Background: a mower's wheel is bolted to this part, which sits on a driven axle. The datum is the plane where the wheel's disc rests; plus is outward.

Interfaces
- Axle 25 mm, ending at +5 mm, with a key 8 x 7 x 20 centred at −7.5 mm. A sleeve on the axle ends at −18 mm and is the stop.
- An end cap with a 34.4 mm flange, 3 mm thick, clamps this part at +6 mm by an M10 screw.
- Wheel disc: 4 mm thick, centre hole 50.3 mm, four M8 screws from outside on a 90 mm circle. Its flat seat reaches to 54 mm radius, where the wheel curves inward.
- The fixed bearing housing is 62 mm across and ends at −20 mm. Long grass must not wind into its seal.

Loads: 70 N m of torque; 530 N sideways at 170 mm radius. Wheels come off for tyre repairs. Make 800 a year.

Everything but the screw holes and keyway is round, so I turn it from C45 and cut the keyway afterwards. The torque puts 70 / 0.0125 = 5.6 kN on the key. Over its straight 12 mm and the 3 mm that stand in the hub, that is 156 MPa, which C45 bears.

The flange is 106 mm across, just inside the wheel's flat seat, and 8 mm thick, so each M8 screw has a full diameter of thread. The screws go straight into the hub, with no loose nuts behind the wheel. A 50 mm pilot centres the wheel and holds it while they are started.

The bore runs from −18 to +6 mm, from sleeve to cap. A recess 35 mm across and 3 mm deep takes the cap's flange.

Toward the machine the hub becomes a cup, 65 mm inside, that reaches 5 mm over the bearing housing with 1.5 mm all round. Grass then winds on the cup and not on the seal. The outside is powder coated black.

The part in CadQuery (millimetres):

```python
"""Hub. z is the axle and points outward, from the machine's middle; the brief's datum, where the wheel's disc rests, lies at z = 391."""

import cadquery as cq

TRACK = 786
WHEEL_X = TRACK / 2
RIM_T = 2
RIM_PCD, HUB_PILOT = 90, 50
BEARING_BORE = 25
HOUSING_NOSE_D = 62
HUB_X, HUB_D, HUB_FLANGE_T, HUB_CUP_D, HUB_RECESS = (366, 373, 397, 400), 106, 8, 70, 35  # cup, bore, recess, face
HUB_KEY = (8, 7, 20, 4, 3.3)  # DIN 6885: width, height, length, shaft and hub depth


def hub_profile():
    """Outside, from the grass cup to the pilot's face; and the bore, the same way."""
    cup, start, recess, face = HUB_X
    seat, r = WHEEL_X - RIM_T, BEARING_BORE / 2
    outside = [(HUB_CUP_D / 2 - 0.5, cup), (HUB_CUP_D / 2, cup + 0.5), (HUB_CUP_D / 2, seat - HUB_FLANGE_T), (HUB_D / 2 - 0.5, seat - HUB_FLANGE_T),
               (HUB_D / 2, seat - HUB_FLANGE_T + 0.5), (HUB_D / 2, seat - 0.5), (HUB_D / 2 - 0.5, seat), (HUB_PILOT / 2, seat), (HUB_PILOT / 2, face - 1), (HUB_PILOT / 2 - 1, face)]
    inside = [(HOUSING_NOSE_D / 2 + 1.5, cup), (HOUSING_NOSE_D / 2 + 1.5, start), (r + 0.5, start), (r, start + 0.5), (r, recess), (HUB_RECESS / 2, recess), (HUB_RECESS / 2, face)]
    return outside, inside


outside, inside = hub_profile()
hub = cq.Workplane("XZ").polyline(outside + inside[::-1]).close().revolve(360, (0, 0, 0), (0, 1, 0))

keyway = cq.Workplane("XY", origin=(0, 0, HUB_X[1])).box(
    BEARING_BORE / 2 + HUB_KEY[4], HUB_KEY[0], HUB_X[2] - HUB_X[1], centered=(False, True, False)
)
hub = hub.cut(keyway)

hub = (
    hub.copyWorkplane(cq.Workplane("XY", origin=(0, 0, WHEEL_X - RIM_T)))
    .polarArray(RIM_PCD / 2, 45, 360, 4)
    .hole(8)
)

result = hub
```
